The vacuum pump of a service cart sits under the cabinet, where no funnel fits over its oil filler. Design the pipe that brings the filler out to the front. The datum is the floor of the socket on the pump, which points straight forward.

- **Socket:** for 12.7 mm tube, 16 mm deep, with a 9 mm bore behind it.
- **Mouth:** upright, for a funnel, and closed by a push-on rubber cap for 12.7 mm tube that grips 14 mm.
- **Cabinet:** its front is 90 mm ahead. Up to there, stay within 20 mm above the socket's axis. In front of it, leave at least 25 mm free beside the mouth. From 65 mm above the axis the front leans out, and at 223 mm it is 116 mm ahead.
- **Frame:** ends 172 mm ahead. Stay behind it, safe from knocks.
- **Use:** oil poured in by hand, without pressure, must run into the pump and not stand in the pipe.
- **Service:** it comes off with hand tools when the pump is changed.
- 2,000 a year.

Oil has to run back to the pump by its own weight, so no part of the pipe falls toward the mouth. It leaves the socket level, rises 12 mm over the next 90 mm, and then turns straight up.

The mouth is 125 mm ahead of the socket's floor and 62 mm above it. That leaves 28 mm between pipe and cabinet at the mouth, and the pipe's front is still about 40 mm behind the end of the frame. Higher up the cabinet leans out: 50 mm above the mouth it is 27 mm from the mouth's axis, so a funnel with its rim there can be 50 mm wide.

Soft copper tube, 12.7 × 1 mm, bends easily and does not rust. Its 10.7 mm bore is wider than the 9 mm behind the socket, so the pipe does not slow the filling. The step between the two, 0.85 mm high, keeps about 0.1 ml of oil, a few drops, standing in the level part. No oil may stand in the pipe, so as drawn it misses this need: the wall must be 2 mm thick, not 1 mm. The bore is then 8.7 mm, its floor lies 0.15 mm above that of the 9 mm bore, and the oil runs off into the pump. Filling is hardly slower for it. The two bends have a radius of 26 mm, about twice the diameter, and are made over a mandrel so that the tube stays round.

Both ends are straight and plain. The first straight is 33 mm long and fills the 16 mm socket, where a ferrule and nut hold them and can be undone. The last 27 mm take the cap.

The part in CadQuery (millimetres):

```python
"""Filler pipe."""

import cadquery as cq

FILLER_D = 12.7
FILLER_WALL = 1
FILLER_BEND = 26
FILLER_PATH = [(0, 0, 0), (0, 35, 0), (0, 125, 12), (0, 125, 62)]

path = cq.Wire.makePolygon([cq.Vector(*p) for p in FILLER_PATH]).fillet(FILLER_BEND)

pipe = (
    cq.Workplane("XZ")
    .circle(FILLER_D / 2)
    .circle(FILLER_D / 2 - FILLER_WALL)
    .sweep(path)
)

result = pipe
```
